In a robot's forearm a small servo, 0.62 kg and 40 mm square, turns the tool through a belt whose driven pulley lies 177 mm ahead of the motor's axis and 12 mm below it; its mount must slide 1.5 mm each way along the forearm to tension that belt. All sizes are from the motor's axis: the motor has a pilot 30 mm across and 2.5 mm high with four M3 clearance holes on a 46 mm circle at 45°, and the forearm's flat floor has tapped M4 holes 35 and 69 mm ahead, 25.5 mm above and 49.5 mm below. The motor hangs through an opening in that floor, which runs from 46 mm behind to 87 mm ahead. The bay's walls are 32 mm above and 56 mm below at 27 mm ahead, widen to 34 and 58 mm at 67 mm ahead, and behind the motor form an arc of 40 mm radius about a point 10 mm behind and 12 mm below. Belt load is 80 N; make 1,000 a year.

All four fixing holes lie ahead of the motor, so the mount is a plate with a nose that carries the motor beyond its screws. Steel S235 of 5 mm keeps that overhang stiff. It is laser-cut, tapped and zinc-plated.

The screwed part is 85 mm high and stays more than 1 mm inside the bay's walls, even when slid fully back. From there the outline narrows to a nose 42 mm high, 1 mm more than the motor on each side, which fits the bay's rounded end with about 5 mm to spare. A 30 mm hole centres the pilot, and four tapped M3 holes give 5 mm of thread.

Slots 4.5 mm wide run along the forearm and allow 1.5 mm each way. The belt slopes by only atan(12 / 177) = 4°, so this travel tensions it almost directly. A 40 by 52 mm window between the slots removes about 80 g, and a web 17 mm wide remains between it and the pilot hole.

The part in CadQuery (millimetres):

```python
"""J6 motor plate.

The origin is on the motor's axis, and the motor's flange bears on z = 0. Ahead along the forearm is -x, and up is +y.
J6_MOTOR is this motor's place in the forearm; J5_MOTOR is that of a second motor, whose axis is the middle of the four fixing holes.
"""

import cadquery as cq

CLEARANCE = {3: 3.4, 4: 4.5, 5: 5.5, 6: 6.6, 8: 9, 10: 11, 14: 15.5}

# SERVO_100
FRAME, PILOT, CIRCLE, SCREW = 40, 30, 46, 3

PLATE_SHEET = 5
BELT_TRAVEL = 1.5
BAY_FLOOR = 50
J5_MOTOR = cq.Plane((505, -BAY_FLOOR, 0), (-1, 0, 0), (0, -1, 0))
J6_MOTOR = cq.Plane((453, BAY_FLOOR, 12), (-1, 0, 0), (0, 1, 0))
PLATE_SIZE = (60, 85)

u, v, _ = J6_MOTOR.toLocalCoords(J5_MOTOR.origin).toTuple()
(wide, high), nose = (size / 2 for size in PLATE_SIZE), FRAME / 2 + 1

plate = (
    cq.Workplane("XY")
    .polyline([
        (u - wide, v - high),
        (u + wide - 4, v - high),
        (nose, -nose),
        (nose, nose),
        (u + wide - 4, v + high),
        (u - wide, v + high),
    ])
    .close()
    .extrude(PLATE_SHEET)
    .edges("|Z").edges("not >X").fillet(8)
    .edges("|Z and >X").fillet(5)
)

window = (
    cq.Workplane("XY")
    .center(u, v)
    .rect(40, 52)
    .extrude(PLATE_SHEET)
    .edges("|Z").fillet(8)
)

slots = (
    cq.Workplane("XY")
    .center(u, v)
    .rarray(34, 75, 2, 2)
    .slot2D(2 * BELT_TRAVEL + CLEARANCE[4], CLEARANCE[4])
    .extrude(PLATE_SHEET)
)

motor_holes = (
    cq.Workplane("XY")
    .circle(PILOT / 2)
    .polarArray(CIRCLE / 2, 45, 360, 4)
    .circle(SCREW / 2)
    .extrude(PLATE_SHEET)
)

result = plate.cut(window).cut(slots).cut(motor_holes)
```
